- Floor of a tabletop nativity stable. It carries the roof's four feet and up to 3 kg of figures, indoors.
- Datum: x = 0 at the back wall's mid-width, y = 0 at its front face, rear positive.
- Back wall: two tenons 40 x 9 mm, 10 long, centred at x ±171, y 4.5. The wall is 12 thick. Pilot holes of 2.1 run up the feet at x ±160 and ±182, y 4.5.
- Posts: tenons 17 x 12 at x −179.5 and 20 x 12 at x 178, both at y −89 and 10 long, each with one central pilot. All feet have 4 mm shoulders at both ends; pilots are 16.5 deep.
- Worst foot moment: 6.1 Nm, front to back.
- A 100 N lean at y 20 must not tip the stable. Everything above weighs 11 N, centred at y −34.
- Clear floor in front of the wall: 280 x 160.
- Room: x −270 to 290, y −235 to 20.
- Smallest cutter 3 mm; 300 a year.

The feet need depth to hold a bending moment, so I use 15 mm plywood with mortises 10.5 mm deep. The tenons are 10 mm long, so the shoulders close before the ends touch. That leaves a 4.5 mm floor for 3 x 20 mm screws, sunk 1 mm to spare the furniture.

The rear edge is at y 16. It leaves 6.9 mm of wood behind the wall's mortises. With the lower edge rounded 2 mm, a lean at y 20 has a 6 mm lever: 0.6 Nm, against about 1.5 Nm from the weight.

Between the posts the front reaches at least 183 mm ahead of the wall, in a wavy outline of arcs and short straights that a router follows easily. The cutter runs 1.6 mm past each mortise's ends at the corners, hidden under the 4 mm shoulders, so square tenons fit. Holes and outline are cut face down; the piece is then turned over for the mortises.

The part in CadQuery (millimetres):

```python
"""Base."""

import cadquery as cq

LEFT, RIGHT = -1, 1
BASE_T, BASE_HALF, BASE_EDGE_R, BASE_CORNER_R = 15, 220, 2, 5
BASE_REAR_Y = 16  # leaves a lip of 7 behind the wall's mortises
BASE_CURVES = [(225, -104, 85), (286, -198, 30), (211, -208, 95), (89, -183, 230),  # corner x, y and its radius
               (-89, -201, 775), (-176, -193, 100), (-225, -178, 35), (-207, -98, 70)]
FRAME_T = 12  # set to the measured sheet for each batch; the mortises follow it
WALL_HALF = 195
OPENING_HALF = 147
LEG_X, LEG_W = (WALL_HALF + OPENING_HALF) / 2, WALL_HALF - OPENING_HALF
PORTAL_Y = -83  # the posts' rear face
POST_OUTER = 192
POST_W = {LEFT: 25, RIGHT: 28}
CORNER_R = 1.6  # at the mortises' corners: a 3 mm cutter's radius and 0.1 to spare
TENON_SHOULDER = 4
TENON_PLAY = 0.2
MORTISE_DEPTH = 10.5
LEG_TENON_T = 9  # the wall's tenons are rebated from the rear
SCREW_HEAD_D = 6
SCREW_SUNK = 1
CLEARANCE_D = 3.2
LEG_SCREW_PITCH = 22
POST_X = {side: side * (POST_OUTER - w / 2) for side, w in POST_W.items()}
POST_AT = [(x, PORTAL_Y - FRAME_T / 2) for x in POST_X.values()]
POST_TENON_W = {side: w - 2 * TENON_SHOULDER for side, w in POST_W.items()}
LEG_TENON_W = LEG_W - 2 * TENON_SHOULDER
LEG_SCREW_AT = [(side * LEG_X + way * LEG_SCREW_PITCH / 2, LEG_TENON_T / 2) for side in (LEFT, RIGHT) for way in (LEFT, RIGHT)]
MORTISES = [((side * LEG_X, LEG_TENON_T / 2), LEG_TENON_W + TENON_PLAY, LEG_TENON_T + TENON_PLAY) for side in (LEFT, RIGHT)] + [
    (at, w + TENON_PLAY, FRAME_T + TENON_PLAY) for at, w in zip(POST_AT, POST_TENON_W.values())]  # middle, length, width


def mortise(length, width):
    """The cutter runs on past each corner, under the shoulders, so that the tenon fits on four sides."""
    return (
        cq.Sketch()
        .rect(length, width)
        .rarray(length, width - 2 * CORNER_R, 2, 2)
        .circle(CORNER_R)
        .reset()
        .clean()
    )


corners = [(BASE_HALF, BASE_REAR_Y, BASE_CORNER_R), *BASE_CURVES, (-BASE_HALF, BASE_REAR_Y, BASE_CORNER_R)]
points = [(x, y) for x, y, _ in reversed(corners)]
plan = cq.Sketch().polygon([*points, points[0]])
for x, y, r in corners:
    plan = plan.reset().vertices(cq.selectors.NearestToPointSelector((x, y, 0))).fillet(r)

base = (
    cq.Workplane("XY")
    .placeSketch(plan.reset())
    .extrude(BASE_T)
    .faces("|Z")
    .edges()
    .fillet(BASE_EDGE_R)
)
for (x, y), length, width in MORTISES:
    base = base.cut(
        cq.Workplane("XY", origin=(x, y, BASE_T))
        .placeSketch(mortise(length, width))
        .extrude(-MORTISE_DEPTH)
    )

# the screws enter from the underside; the YX plane faces down and takes y first
base = (
    base.copyWorkplane(cq.Workplane("YX"))
    .pushPoints([(y, x) for x, y in LEG_SCREW_AT + POST_AT])
    .cskHole(CLEARANCE_D, SCREW_HEAD_D + 2 * SCREW_SUNK, 90)
)

result = base
```
